- Covers the seam where two roof halves meet and ties them together.
- Datum: the middle of the ridge, on the line where the undersides of the two plywood slopes would meet.
- Both slopes fall at 30°. Each is 12 mm plywood with 2 mm felt on top; the seam between them is a V, about 3 mm wide at the bottom and 17 mm at the top of the felt.
- From front to rear the felted roof is 550 mm. Trim boards add 10 mm at each end, starting 34 mm down the slope.
- A rafter 18 mm thick lies under the plywood, centred 241 mm to the front and to the rear.
- A block 29 mm long goes under each end of the cap, starting 1 mm outside the felt.
- Fitted last, from above, with a hand screwdriver; no screw point may come through the plywood.
- Full rain and sun; 5,000 a year.

The end blocks set the length: 275 + 1 + 29 = 305 mm each way, so 610 mm in all. That also carries the cap 20 mm past the trim boards.

I make it as one spruce strip, bevelled at 30° above and below. Two boards joined at the peak would put a new seam over the old one. The strip is 70 mm wide, which covers about 31 mm of each slope and stops short of the trim boards.

It is 13 mm thick, measured square to the slope. A 25 mm screw then passes 13 mm of cap and 2 mm of felt and holds by 10 mm in the plywood, with 2 mm to spare. Four countersunk holes, two on each slope, sit 14 mm down the slope from the datum line and 241 mm from the middle, directly over the rafters. On the cap's top face that is 29.6 mm from its peak. The section is constant, so after moulding it needs only a crosscut and drilling.

The part in CadQuery (millimetres):

```python
"""Ridge cap."""

from math import cos, radians, tan
import cadquery as cq

BAR_T = 18
DEPTH = 500
PITCH = 30
COS = cos(radians(PITCH))
TAN = tan(radians(PITCH))
FELT_T = 2
DECK_T = 12
CAP_L, CAP_W, CAP_T = 610, 70, 13
SCREWS = {"Frame screw": (3.5, 45), "Panel screw": (3.5, 35), "Long screw": (3.5, 50),
          "Roof screw": (3.5, 25), "Trim screw": (3, 30), "Hinge screw": (3, 16), "Bolt screw": (2.5, 12)}
CLEARANCE_DRILL = {3.5: 3.8, 3: 3.3}
CAP_SCREW = 14


def countersink(body, plane, spots, screw):
    d = SCREWS[screw][0]
    return body.copyWorkplane(plane).pushPoints(spots).cskHole(CLEARANCE_DRILL[d], 2 * d, 90)


RIDGE = (DECK_T + FELT_T) / COS
CAP_EDGE, CAP_RISE = RIDGE - CAP_W / 2 * TAN, CAP_T / COS
CAP_SECTION = [(0, RIDGE), (CAP_W / 2, CAP_EDGE), (CAP_W / 2, CAP_EDGE + CAP_RISE), (0, RIDGE + CAP_RISE),
               (-CAP_W / 2, CAP_EDGE + CAP_RISE), (-CAP_W / 2, CAP_EDGE)]

cap = cq.Workplane("XZ").polyline(CAP_SECTION).close().extrude(CAP_L / 2, both=True)
for slope in (-1, 1):
    top = (
        cq.Workplane("XY")
        .transformed(rotate=(0, slope * PITCH, 0))
        .workplane(offset=DECK_T + FELT_T + CAP_T)
    )
    spots = [(slope * CAP_SCREW, side * (DEPTH - BAR_T) / 2) for side in (-1, 1)]
    cap = countersink(cap, top, spots, "Roof screw")

result = cap
```
